Between a sapphire window (6 ppm/K) and a stainless flange (17 ppm/K) in a vacuum viewport, a gas-tight link must carry 124 N of air load towards the vacuum and take up the difference in growth during 400 °C bakes. Depths count from the flange's sealing face: the window, 38.5 mm across and 1.5 mm thick with 0.5 mm chamfers, has its vacuum face 2.4 mm deep and is brazed there on a band from 33 to 36 mm diameter through 0.1 mm of silver-copper foil, with at least 29 mm of view left open; the flange has a 40.4 mm bore and, at its air end, a weld neck from 40.4 to 41.4 mm diameter whose end lies 10.5 mm deep and is rounded inwards at 1 mm radius. Air fills the inside, vacuum surrounds the outside, and 3,000 are needed a year.

A thin cup does this job: the window lies on its floor, pressed there by the air, and a flared lip at the far end meets the weld neck. Kovar grows about 5 ppm/K, close to sapphire, so a bake strains the braze little.

The wall is 0.3 mm, thin enough to flex. Air bends the floor by 0.91 N/mm × 1.55 mm + 0.12 = 1.53 N·mm/mm, so 6 × 1.53 / 0.3² = 102 MPa, under the 270 MPa cold yield. A bake lowers that yield, but the floor folds only once it yields at both the braze and the wall, which takes 4 × (1.53 / 2) / 0.3² = 34 MPa, far less than Kovar still bears at 400 °C. At 39.4 mm outside the cup stands 0.5 mm clear of the bore, and its 38.8 mm inside centres the window with 0.15 mm clearance. The 33 mm opening leaves the full braze band.

The cup is drawn from sheet. Its floor corner is 1.2 mm outside and 0.9 mm inside, which leaves the floor flat to 37 mm, beyond the braze, and clears the window's chamfer by 0.06 mm. The lip bends at 1 mm to nest on the neck; its 0.1 mm overhang melts into the weld.

CAD program (build123d, mm):

```python
"""Sleeve. A drawn cup with a pierced floor and a flared weld lip; the floor's vacuum face lies on z = 0."""

from build123d import *

SLEEVE_D = 39.4
OPENING_D = 33
SHOULDER_R = 1.2
SLEEVE_H = 8.5
SLEEVE_T = 0.3
SLEEVE_BORE_D = SLEEVE_D - 2 * SLEEVE_T
LIP_R = 1
LIP_D = 41.6  # what overhangs the neck melts into the weld


def corner(section, d, depth):
    """The corner of a half section at this diameter and depth."""
    return section.vertices().sort_by_distance((d / 2, -depth, 0))[0]


height = SLEEVE_H + SLEEVE_T
outline = [
    (SLEEVE_D, 0), (OPENING_D, 0), (OPENING_D, SLEEVE_T), (SLEEVE_BORE_D, SLEEVE_T),  # floor
    (SLEEVE_BORE_D, height), (LIP_D, height), (LIP_D, SLEEVE_H), (SLEEVE_D, SLEEVE_H),  # lip
]
with BuildPart() as sleeve:
    with BuildSketch(Plane.XZ) as section:
        Polygon([(d / 2, -depth) for d, depth in outline], align=None)
        fillet(corner(section, SLEEVE_D, 0), SHOULDER_R)
        fillet(corner(section, SLEEVE_BORE_D, SLEEVE_T), SHOULDER_R - SLEEVE_T)
        fillet(corner(section, SLEEVE_D, SLEEVE_H), LIP_R)
        fillet(corner(section, SLEEVE_BORE_D, height), LIP_R + SLEEVE_T)
    revolve(axis=Axis.Z)

result = sleeve.part
```
